Design the piece that joins an air cylinder to the wider rotary unit above it. Datum: the lower joint face on the rod axis, z up.

- Below is a 45 mm square cover with a 35.5 mm recess. In it, at z = -3, lies a thrust bearing's race ring, 20 x 35 mm, pushing up with 253 N.
- Four M6 tie bolts come up on a 34 mm square, to z = 11.5, and end in this piece.
- A drawn-cup needle bearing, 26 mm outside, sits from z = -2 to 8 and guides a 20 mm sleeve.
- The rotary unit's underside is at z = 16.5. It has M6 threads, 8.5 mm deep, at x = ±9.5, y = ±28.5, and a 23.95 mm pilot reaching down 3 mm.
- Those screws go in from below, beside the cylinder.
- The joint carries 563 N of pull.
- 1,000 a year, indoors.

The rotary unit's screws lie outside the 45 mm cylinder, so the block is 45 x 70 mm with an ear at front and back. It is milled from 6061 bar and anodised.

Each ear is 12.5 mm thick. With 282 N acting 6 mm from the step, bending is 282 × 6 / (45 × 12.5² / 6) = 1.4 MPa. The screw heads sink 7.5 mm into the ears. That leaves 5 mm under each head, and an M6 x 12 screw then has 7 mm in the body above.

A 35.45 mm spigot, 3 mm long, centres the block in the recess and bears directly on the race ring. The needle bearing is pressed into a 25.97 mm seat bored up through the spigot. Above it the hole narrows to 24 mm for the upper pilot. Spigot and both seats are cut in one set-up, so the cylinder and rotary unit share an axis. The tie bolts have 11.5 mm of thread.

The model, in build123d:

```python
"""Stepped block."""

import math
from build123d import *

UP = (Align.CENTER, Align.CENTER, Align.MIN)
LEAD = 0.5  # lead-in chamfer of bores and spigots
FIT = 0.05  # a pilot's clearance, taken off the spigot
CUP_SEAT = 0.03  # interference of a drawn cup in light metal, R7
POINT = 140  # point angle of the drills
M6 = (6, 1, 5)
CLEAR = {3: 3.4, 4: 4.5, 5: 5.5, 6: 6.6}
SIDE, CORNER = 45, 2.3
TIE_PITCH = 34
BLOCK_H = 16.5
EAR_L, EAR_H, EAR_CORNER, EAR_BEVEL, EAR_ROUND, EAR_ROOT = 70, 12.5, 1.5, 2.5, 2, 1
BEVEL_CUTTER, BEVEL_END = 8, 25.6  # the ears' bevels run out short of the square
EAR_SCREW_X, EAR_SCREW_Y, EAR_SINK_D, EAR_SINK_H = 9.5, 28.5, 10.5, 7.5
BLOCK_SPIGOT_H, BLOCK_HOLE_D = 3, 24
HK2010 = (20, 26, 10)
THRUST_ROOM_D = 35.5
NEEDLE_SEAT_H = 11
TIES = [(sx * TIE_PITCH / 2, sy * TIE_PITCH / 2) for sx in (-1, 1) for sy in (-1, 1)]
EAR_SCREWS = [(sx * EAR_SCREW_X, sy * EAR_SCREW_Y) for sx in (-1, 1) for sy in (-1, 1)]


def turned(*points):
    """A body of revolution about z through (diameter, z) points."""
    with BuildPart(mode=Mode.PRIVATE) as part:
        with BuildSketch(Plane.XZ):
            Polygon(*[(d / 2, z) for d, z in points], align=None)
        revolve(axis=Axis.Z)
    return part.part


def cone_height(d):
    return d / 2 / math.tan(math.radians(POINT / 2))


def bored(d, depth, lead=0.0, point=False):
    """The room of a hole that runs down from z = 0."""
    mouth = [(d + 2 * lead, 0), (d, -lead)] if lead else [(d, 0)]
    return turned((0, 0), *mouth, (d, -depth), (0, -depth - point * cone_height(d)))


def cut(room, points, normal=(0, 0, 1)):
    """Takes a hole's room out of the piece being built, at each point of a face that looks along normal."""
    with Locations(*[Plane(point, z_dir=normal) for point in points]):
        add(room, mode=Mode.SUBTRACT)


def at(points, z):
    return [(x, y, z) for x, y in points]


def chamfered_rectangle(width, length, corner):
    with BuildSketch(mode=Mode.PRIVATE) as sketch:
        Rectangle(width, length)
        chamfer(sketch.vertices(), corner)
    return sketch.sketch


def ear_bevel_paths():
    """Where the tip of the bevel cutter runs along the ears' lower edges."""
    x = SIDE / 2 + LEAD
    return [((sx * x, sy * (EAR_L / 2 + BEVEL_CUTTER)), (sx * x, sy * BEVEL_END)) for sx in (-1, 1) for sy in (-1, 1)]


def step_outline(side, past):
    """The wall of the step under the front (-1) or back (+1) ear, carried on past the block's sides."""
    h = SIDE / 2
    return [(side * x, side * y) for x, y in ((-h - past, h - CORNER - past), (CORNER - h, h), (h - CORNER, h), (h + past, h - CORNER - past))]


ear_z, pilot = BLOCK_H - EAR_H, THRUST_ROOM_D - FIT
bevel = EAR_BEVEL + LEAD
with BuildPart() as step:
    with BuildSketch():
        wall = step_outline(1, 5)
        Polygon(*wall, (wall[-1][0], EAR_L), (wall[0][0], EAR_L), align=None)
    extrude(amount=ear_z)
    fillet(step.edges().group_by(Axis.Z)[-1], EAR_ROOT)
with BuildPart() as part:
    Box(SIDE, EAR_L, BLOCK_H, align=UP)
    for turn in (0, 180):
        add(step.part, rotation=(0, 0, turn), mode=Mode.SUBTRACT)
    fillet([e for e in part.edges().filter_by(Axis.X) if abs(e.center().Y) > EAR_L / 2 - 0.01 and e.center().Z < BLOCK_H - 1], EAR_ROUND)
    extrude(chamfered_rectangle(SIDE, EAR_L, EAR_CORNER), amount=BLOCK_H, mode=Mode.INTERSECT)
    for (x, far), (_, near) in ear_bevel_paths():
        with BuildSketch(Plane((x, near, ear_z), x_dir=(1, 0, 0), z_dir=(0, -1, 0))):
            Polygon((-bevel - EAR_ROOT, -EAR_ROOT), (bevel + EAR_ROOT, -EAR_ROOT), (0, bevel), align=None)
        extrude(amount=near - far, mode=Mode.SUBTRACT)
        with Locations((x, near, ear_z - EAR_ROOT)):
            Cone(bevel + EAR_ROOT, 0, bevel + EAR_ROOT, align=UP, mode=Mode.SUBTRACT)
    add(turned((0, 0), (pilot, 0), (pilot, LEAD - BLOCK_SPIGOT_H), (pilot - 2 * LEAD, -BLOCK_SPIGOT_H), (0, -BLOCK_SPIGOT_H)))
    cut(bored(HK2010[1] - CUP_SEAT, NEEDLE_SEAT_H, LEAD), [(0, 0, -BLOCK_SPIGOT_H)], (0, 0, -1))
    cut(bored(BLOCK_HOLE_D, BLOCK_H, LEAD), [(0, 0, BLOCK_H)])
    cut(bored(M6[0], BLOCK_H, 0.2), at(TIES, 0), (0, 0, -1))
    cut(bored(CLEAR[6], EAR_H), at(EAR_SCREWS, BLOCK_H))
    cut(bored(EAR_SINK_D, ear_z + EAR_SINK_H), at(EAR_SCREWS, 0), (0, 0, -1))

result = part.part
```
